- Carries the drive that lowers two 50 g calibration weights inside a balance.
- Origin: midway between the front mounting posts, on their tops; y rearward, mm.
- Posts: M3 at x = ±19, y = 0 and 72.
- Weights: along x at y = 43 and 62. Their axes move from z = 34.5 to 38.2. Stub ends, 4 across, reach from x = ±25.8 to ±29 and need guiding.
- Lifter: 50.2 wide outside, swings on a 4 mm pin at y = 9, z = 28.
- Gear motor: outside on the left, shaft at y = 35, z = 11.5, M1.6 screws 4.5 above and below. They are driven from inside, and an eccentric is pressed onto the shaft from the right.
- Position sensor: M3 at x = -21.5 and -13.5, y = 17.
- Keeper plate over the weights: underside at z = 46.2, M3 at x = ±36, y = 27.
- Carton knocks: 20 g.
- 3,000 a year.

Pin, weights and keeper need two facing walls, and the motor sits on one, so I bend one channel from 1.5 mm stainless sheet. The laser cuts the slots and most holes in the flat, and the steel needs no coating.

The walls are 53 mm apart inside. That leaves 1.4 mm beside the lifter on each side, and the weights' stub ends pass through. Open slots 5.2 mm wide guide these ends with 0.6 mm of play each way and let the weights drop in from above. The slots end 1.3 mm below the stubs' lowest position, so they never carry a weight during calibration.

The pin's 4.1 mm holes are drilled after bending, which keeps them in line. In the right wall, an upright slot of 12.4 x 4.2 mm lets in the ram for the eccentric and, straight on, the key for the motor's screws.

Two tabs, 14 mm long, hold the keeper. In a 20 g knock the weights, 25.5 mm behind the screws, twist each with 3 x 9.8 x 25.5 / (14 x 1.5²) = 24 MPa.

CAD program (CadQuery, mm):

```python
"""Calibration frame. The brief's origin lies at x = 0, y = -111, z = 18 here; the axes point the same way."""

import cadquery as cq

SIDES = (-1, 1)


def pairs(x, *ys):
    return [(s * x, y) for y in ys for s in SIDES]


TOP = 76
FRONT = -124
SHEET = 1.5
FRAME_X, FRAME_Z, FRAME_SCREWS, KEEPER_Z, KEEPER_SCREWS = 26.5, 18, pairs(19, -111, -39), 64.2, pairs(36, -84)
WEIGHT_YS = (-49, -68)
PIN = (-102, 46)
PIN_D = 4
LIFTER_Z = 38
CAM_D, CAM_THROW, CAM_X, CAM_HUB, CAM_L = 14, 1.5, -24, 5, 8
MOTOR = (-76, LIFTER_Z - CAM_D / 2 - CAM_THROW)
MOTOR_SCREWS = [(MOTOR[0], MOTOR[1] + s * 4.5) for s in SIDES]
FORK_X = CAM_X + (CAM_HUB + CAM_L) / 2
FORK_Y = MOTOR[0] - 4.8
FORK_SCREWS = [(FORK_X + x, y) for x, y in pairs(4, FORK_Y - 13.3)]


def posts(points, d, z0, z1, on="XY"):
    """Round posts, d across, from z0 to z1 along the normal of the plane."""
    return cq.Workplane(on).workplane(offset=z0).pushPoints(points).circle(d / 2).extrude(z1 - z0)


def folded_sheet():
    """Hat section, bent to an inside radius of the sheet's thickness."""
    r, R = SHEET, 2 * SHEET
    return (
        cq.Workplane("XZ", origin=(0, -35, 0))
        .moveTo(0, FRAME_Z)
        .lineTo(FRAME_X + SHEET - R, FRAME_Z)
        .tangentArcPoint((R, R))
        .lineTo(FRAME_X + SHEET, KEEPER_Z - SHEET - r)
        .tangentArcPoint((r, r))
        .lineTo(41, KEEPER_Z - SHEET)
        .lineTo(41, KEEPER_Z)
        .lineTo(FRAME_X + R, KEEPER_Z)
        .tangentArcPoint((-R, -R))
        .lineTo(FRAME_X, FRAME_Z + SHEET + r)
        .tangentArcPoint((-r, -r))
        .lineTo(0, FRAME_Z + SHEET)
        .mirrorY()
        .extrude(80)
    )


def frame_blank():
    frame = folded_sheet()
    for y0, y1 in (FRONT, -91), (-77, 0):
        frame = frame.cut(
            cq.Workplane("XY")
            .box(90, y1 - y0, TOP - (KEEPER_Z - 4), centered=(True, False, False))
            .translate((0, y0, KEEPER_Z - 4))
        )
    weight_slots = (
        cq.Workplane("YZ")
        .pushPoints([(y, KEEPER_Z) for y in WEIGHT_YS])
        .slot2D(30, 5.2, 90)
        .extrude(45, both=True)
    )
    # for the key, and the ram that presses the eccentric on
    key_slot = cq.Workplane("YZ").pushPoints([MOTOR]).slot2D(12.4, 4.2, 90).extrude(45)
    return (
        frame.cut(weight_slots)
        .cut(posts(FRAME_SCREWS, 3.2, 0, TOP))
        .cut(posts(FORK_SCREWS + KEEPER_SCREWS, 3.4, 0, TOP))
        .cut(posts([MOTOR], 4.2, -45, 0, on="YZ"))
        .cut(posts(MOTOR_SCREWS, 1.8, -45, 0, on="YZ"))
        .cut(key_slot)
    )


result = frame_blank().cut(posts([PIN], PIN_D + 0.1, -45, 45, on="YZ"))
```
